- Holds a yarn guide tube on the moving slide of a robot, pointing forward.
- Datum: the front one of two M6 screws in a flat upright face. The second is 47 mm behind it, on the same level. Both already hold another piece and can be shared.
- The tube's axis is level, parallel to the face and 30 mm out from it, at the height of the screws.
- Tube: 245 mm long. Its rear 36 mm is an M12 x 1 shank, held by two thin nuts, 18 mm across flats. The shank's rear end lies 2 mm ahead of the datum.
- A gearbox overhead leaves 35 mm above the screws' level.
- At the screws' level, a fixed beam runs alongside, 50 mm out from the face. The slide carries the holder past it.
- Load: a yarn band pulls up to 10 N sideways at the tube's mouth.
- Two a year.

The tube must stand off a flat face and be clamped through a wall, which is an angle with one bend. It is laser-cut from 4 mm steel, folded and zinc-plated.

The foot is 82 mm long, with 6.6 mm holes 22 and 69 mm from the leg's front face, to match the two screws. The leg is 44 mm high and has a 12.5 mm hole at 30 mm. This puts the leg at the middle of the shank, with thread left for a nut on each side. The nuts' corners stay well above the foot. The leg's end passes the fixed beam with 6 mm to spare.

The width is 30 mm, so it reaches 15 mm above the screws, under the gearbox.

The mouth is 225 mm ahead of the leg, so 10 N gives 2.3 N m. Through the hole 17.5 mm of width remains, and the stress there is about 48 MPa. The shared screws must be M6 x 20, as the foot adds 4 mm to the M6 x 16 that the other piece needs alone. The screws go in before the tube, which would otherwise be in the key's way.

The part in build123d (millimetres):

```python
"""Tube holder.

The origin lies on the upright face, level with the screws, at the leg's front face.
x points backward and z out from the upright face, so the datum screw is at x = 22.
"""

from build123d import *

CELL = 30
CLEAR = {4: 4.5, 5: 5.5, 6: 6.6, 8: 9, 10: 11, 14: 15}
FORK_T = 10
FORK_SCREW_X = (276, 229, 182, 135)
YARN_Y = -70
HOLDER_T, HOLDER_FOOT, HOLDER_LEG, HOLDER_X = 4, 82, 44, 113
HOLDER_ON_FORK, HOLDER_EYE = [(u - HOLDER_X, 0) for u in FORK_SCREW_X[-2:]], -YARN_Y - CELL - FORK_T
SENSOR_HOLE = 12.5
X, Y, Z = Vector(1, 0, 0), Vector(0, 1, 0), Vector(0, 0, 1)


def at(origin, z=Z, x=None):
    """A place with its own z, and its own x if that matters."""
    z = Vector(z)
    return Plane(origin=origin, x_dir=x or (Y if abs(z.X) > 0.9 else X), z_dir=z).location


def folded_angle(t, base, flange, length, ease=1):
    """Sheet folded once at a radius of `ease` thicknesses: the base lies on z = 0 toward +x, the flange stands at x = 0."""
    with BuildPart(mode=Mode.PRIVATE) as sheet:
        with BuildSketch(Plane.XZ) as section:
            Polygon((0, 0), (base, 0), (base, t), (t, t), (t, flange), (0, flange), align=None)
            fillet(section.vertices().sort_by_distance((t, t, 0))[0], ease * t)
            fillet(section.vertices().sort_by_distance((0, 0, 0))[0], (ease + 1) * t)
        extrude(amount=length / 2, both=True)
    return sheet.part


def in_flange(points, t):
    return [at((t, y, z), X) for y, z in points]


def barrel_bracket(t, foot, leg, holes, height):
    """An angle that holds an M12 barrel at that height."""
    sheet = folded_angle(t, foot, leg, CELL)
    with BuildPart() as bracket:
        add(sheet)
        with Locations(holes):
            Hole(CLEAR[6] / 2)
        with Locations(in_flange([(0, height)], t)):
            Hole(SENSOR_HOLE / 2)
    return bracket.part


TUBE_HOLDER = (HOLDER_T, HOLDER_FOOT, HOLDER_LEG, HOLDER_ON_FORK, HOLDER_EYE)

result = barrel_bracket(*TUBE_HOLDER)
```
